Design the piece that holds the ankle roll servo on a walking robot's foot. Datum: the sole's middle on the floor, x outward, y along the foot, z up, in mm. It stands on a sole plate at z = 4.5, which is 69 wide between its rims, with screws at (±22, ±12). A block 65 × 43 lies on it and lifts the servo, whose case spans x −20 to 31, z 20.5 to 46.5 and y ±23.5. Both end faces have M2.5 threads at x = 11 and 28, z = 24. The output axis is at x = −7, z = 33.5, with a 14 mm hub on each face, which carries a horn 24 mm across, 2.5 mm off the face. When the leg leans fully inward, its bracket comes down to z = 23 at x = −28. A cable tongue 8 wide sticks out of the block at x = 0, z = 15 to 17, toward the heel. One shape must fit both feet, 800 a year. The servo stalls at 2.5 N m.

The servo is held by both end faces, so a U is the plain answer: 1.5 mm 5052-H32, laser-cut, with two bends. Its floor is 66 mm long and lies between the sole plate's rims. The walls stand against the servo at y = ±23.5, with two M2.5 screws each.

The walls' upper edge follows what moves. Outboard, where the screws are, it is 28 mm above the floor. Under the output hub it drops to 23.5. The horn reaches down to 21.5, so the sheet runs behind it there, with 1 mm between them. On the inner side the edge slopes on down to 18.5. The leg's bracket, which comes to z = 23 there, passes with about 3 mm to spare.

A notch 10 mm wide, down to z = 14.2, lets the cable tongue out. On the other foot the bracket is turned round, so that toe and heel change places. Both walls therefore have the notch, and one blank serves left and right.

CAD program (CadQuery, mm):

```python
"""Foot bracket. Holds the ankle roll servo by both faces; its walls dip under the output hub and on the side where the leg swings down."""

import cadquery as cq

T = 1.5  # bracket sheet, and its inside bend radius
M25_CLEAR = 2.9
M3_CLEAR = 3.4
SERVO_SIDE, SERVO_FACE = 13, 23.5  # from the axis to the long sides and the near end; half the depth
LUG_X = 9.5
LUG_NEAR = 18
LUG_FAR = 35
PLUG_OUT = 3
ANKLE_Z = 33.5
SOLE_OUT = 7
PAD_T = 3
BLOCK_L = 66
FOOT_SCREWS = [(x, y) for x in (-22, 22) for y in (-12, 12)]
PLUG_BAY = (13, 9.5, PLUG_OUT + 0.5)
TONGUE_W = 6


def trough(width, bottom, top, radius):
    """A block as long as the bracket, with its two long bottom edges rounded."""
    return (
        cq.Workplane("XY", origin=(0, 0, bottom))
        .box(BLOCK_L, width, top - bottom, centered=(True, True, False))
        .edges("|X and <Z")
        .fillet(radius)
    )


BLOCK_Z = PAD_T + 2 * T
BLOCK_H, BLOCK_WALL = ANKLE_Z - SERVO_SIDE - BLOCK_Z, 1.8
TONGUE_Z = BLOCK_H - PLUG_BAY[2] - BLOCK_WALL
FOOT_LUGS = [(y - SOLE_OUT, ANKLE_Z - LUG_X) for y in (LUG_NEAR, LUG_FAR)]

half, low, high = BLOCK_L / 2, 23.5, 28
notch, sill = TONGUE_W / 2 + 2, BLOCK_Z + TONGUE_Z - 1  # for the block's tongue and the lead, in both walls so that it fits either foot

# The bent sheet, with walls of full height
channel = trough(2 * (SERVO_FACE + T), PAD_T + T, high, 2 * T).cut(
    trough(2 * SERVO_FACE, BLOCK_Z, high + 1, T)
)

# The outline of both walls, seen from the front
outline = (
    cq.Workplane("XZ")
    .polyline([
        (-half, 0), (half, 0), (half, high), (notch, high), (notch, sill),
        (-notch, sill), (-notch, low), (-14, low), (-half, low - 5),
    ])
    .close()
    .extrude(SERVO_FACE + 2 * T, both=True)
)
# every upper corner but the blunt one at x = -14
outline = (
    outline.edges("|Y")
    .filter(lambda e: e.Center().z > sill + 1 and abs(e.Center().x + 14) > 1)
    .fillet(2)
)
outline = outline.edges("|Y").filter(lambda e: abs(e.Center().z - sill) < 0.1).fillet(1.5)

foot_holes = cq.Workplane("XY").pushPoints(FOOT_SCREWS).circle(M3_CLEAR / 2).extrude(BLOCK_Z + 1)
lug_holes = (
    cq.Workplane("XZ")
    .pushPoints(FOOT_LUGS)
    .circle(M25_CLEAR / 2)
    .extrude(SERVO_FACE + 2 * T, both=True)
)

result = channel.intersect(outline).cut(foot_holes).cut(lug_holes)
```
